A brake lever of cast iron is driven through a pin in its eye. The bushing lines that eye so that the iron doesn't wear.

- Eye: 16.0 mm bore, 13 mm deep, chamfered on one side. The bushing may not turn or creep in it, nor stand out of it.
- Pin: 12.6 mm, hardened; it must pass by hand once the bushing is in place, with under 0.2 mm of play.
- Load: 13.3 kN across the pin at full braking. The pin turns about 15 degrees at each stop.
- Water, salt and little grease.
- Needed: 50,000 a year.

The pin presses with 13,300/(12.6 × 13) = 81 MPa and rocks with little grease, so the surface must be hard. Case-hardened 16MnCr5 gives that over a tough core. The bushing is turned from tube, which saves drilling, and ground inside and out after hardening.

A press fit holds it: 16.05 mm outside in a 16.0 mm seat. Pressing closes the bore by an estimated 0.02 to 0.04 mm, so it is ground to 12.75 mm. That leaves about 12.72 mm, or 0.12 mm of play on the pin, and no reaming in place.

It is 13 mm long, flush with the eye on both sides. The outer edges have 0.4 mm chamfers, so it can start into the seat either way round.

The model, in OpenSCAD:

```openscad
// Bushing.

$fn = 96;

arm_half = 6.5;
bush_d = 16;
bush_bore = 12.75;  // the bore closes to just over 1/2 inch as the bushing is pressed in
tight = 0.05;
chamfer = 0.4;

d = bush_d + tight;
half = arm_half;

module bushing() {
    rotate_extrude()
        polygon([
            [bush_bore / 2, -half],
            [d / 2 - chamfer, -half],
            [d / 2, -half + chamfer],
            [d / 2, half - chamfer],
            [d / 2 - chamfer, half],
            [bush_bore / 2, half]
        ]);
}

bushing();
```
